Round the pan of an analytical balance goes a loose guard that keeps air currents from the gap under the pan's edge and leads spills inward to a gutter; 8,000 are needed a year. It lies on a flat floor plate, from whose top all heights count: a fixed collar on the pan's axis is 23.2 mm across at the plate and 7.2 mm high, the 90 mm pan ends at 6.7 mm, and the pan's support has a rim 86 to 88.4 mm across at 2.5 mm. When a hand presses on the pan with 20 N, that rim must land on the guard after sinking 2 mm; the guard also covers two 20 mm holes in the plate, 26 mm to either side of the axis, and is lifted out through a 138 mm opening to be wiped with water or 70% ethanol.

The landing height sets the sheet. The support's rim is 2.5 mm above the plate and may sink 2 mm, so the guard's floor is 0.5 mm thick and lies flat on the plate, which takes the push. I draw it from 304 stainless steel, which stands water and ethanol, and polish it.

The 24 mm centre hole fits round the collar with about 0.4 mm to spare and centres the ring. The floor is flat out to 88 mm, where the support lands, and covers both holes in the plate.

From there the sheet rises at 44° to a rounded crest 6.7 mm high, level with the pan's lower edge, so air moving along the floor meets the crest first. The slope stays 4.4 mm from the pan, and 3 mm when the pan is pressed down. The crest is 0.5 mm lower than the collar, so a flooded ring spills outward before it reaches the collar's mouth. The outer slope comes back down to the plate at 124 mm across, which passes the 138 mm opening.

CAD program (FreeCAD, mm):

```python
"""Draft ring."""

import math

import FreeCAD as App
import Part
from FreeCAD import Vector

collar_d = 23
pan_t = 0.5
ring_d, ring_crest, ring_h = 124, 104, 6.7
centre_hole = collar_d + 1


def outline(corners):
    """A face in the XZ plane through corners (u, v) or (u, v, radius)."""
    points = [Vector(c[0], 0, c[1]) for c in corners]
    bends = []
    for i, (p, c) in enumerate(zip(points, corners)):
        if len(c) == 2:
            bends.append([p])
            continue
        radius = c[2]
        back = (points[i - 1] - p).normalize()
        ahead = (points[(i + 1) % len(points)] - p).normalize()
        half = back.getAngle(ahead) / 2
        start = p + back * (radius / math.tan(half))
        middle = p + (back + ahead).normalize() * (radius / math.sin(half) - radius)
        end = p + ahead * (radius / math.tan(half))
        bends.append([start, middle, end])
    edges = []
    for before, bend in zip(bends[-1:] + bends, bends):
        edges.append(Part.LineSegment(before[-1], bend[0]).toShape())
        if len(bend) == 3:
            edges.append(Part.Arc(*bend).toShape())
    return Part.Face(Part.Wire(edges))


def turned(profile):
    """A round piece from its half section (radius, z)."""
    return outline(profile).revolve(Vector(0, 0, 0), Vector(0, 0, 1), 360)


def drawn(line):
    """The half section of a drawn piece whose upper face follows line (radius, z, inner bend radius)."""
    ways = [Vector(b[0] - a[0], b[1] - a[1], 0).normalize() for a, b in zip(line, line[1:])]
    upper, lower = [], []
    for (r, z, *bend), u, v in zip(line, ways[:1] + ways, ways + ways[-1:]):
        down = Vector(u.y + v.y, -u.x - v.x, 0) * (pan_t / (1 + u.dot(v)))
        crest = u.cross(v).z < 0
        upper.append((r, z, *[b + pan_t * crest for b in bend]))
        lower.append((r + down.x, z + down.y, *[b + pan_t * (not crest) for b in bend]))
    return upper, lower


ring_line = [(centre_hole / 2, pan_t), (ring_crest / 2 - 7, pan_t, 2), (ring_crest / 2, ring_h + 0.6, 1.5), (ring_d / 2, 0.6)]

upper, lower = drawn(ring_line)

result = turned(upper + [(ring_d / 2, 0)] + lower[-2::-1])
Part.show(result)
```
